The top of a heatsink's fin pack needs a cover that carries the product's print and helps keep the cooling air in the channels. The flat area is 74 mm across the fins and 75 mm along them. Take its centre as the datum.

The outer fins have small slits in their top edges, in three rows at 0 and ±30.3 mm along the fins. Each row is 3.2 mm wide. Cover all three rows over most of the width. The fins in the middle 32 mm are longer: their flat tops run on 16.5 mm beyond the flat area at each end, with one more row of slits there, at ±49.5 mm.

Air passes below at about 3 m/s and reaches 57 °C. Technicians hold the sink by its fins, so edges and corners get rubbed. The cover may be 0.5 mm thick at most. We need 50,000 a year.

A printed cover less than 0.5 mm thick can be self-adhesive film. Black PET, 0.2 mm thick, stands 57 °C and needs no fastener.

It measures 69 mm across the fins and 67 mm along them. The outer slit rows end at 30.3 + 1.6 = 31.9 mm, and the film reaches 33.5 mm, so 1.6 mm is left to stick beyond them. Across the fins it stops 2.5 mm short of each side, which allows for crooked placing and leaves only the outermost slits of these rows open. Along the outer fins 4 mm stays free at each end, and 20.5 mm along the middle ones, so the edge is kept away from the incoming air. The middle fins' rows at ±49.5 mm lie beyond the film and stay open.

The corners have a 1.5 mm radius, because a sharp corner is the first to lift when rubbed. The plain outline is cut on a steel-rule die.

CAD program (FreeCAD, mm):

```python
"""Label."""

import FreeCAD as App
import Part
from FreeCAD import Vector

LABEL, LABEL_R = (69, 67, 0.2), 1.5

length, width, thickness = LABEL
label = Part.makeBox(length, width, thickness, Vector(-length / 2, -width / 2, 0))
corners = [e for e in label.Edges if abs(e.tangentAt(e.FirstParameter).z) > 0.99]
result = label.makeFillet(LABEL_R, corners)

Part.show(result)
```
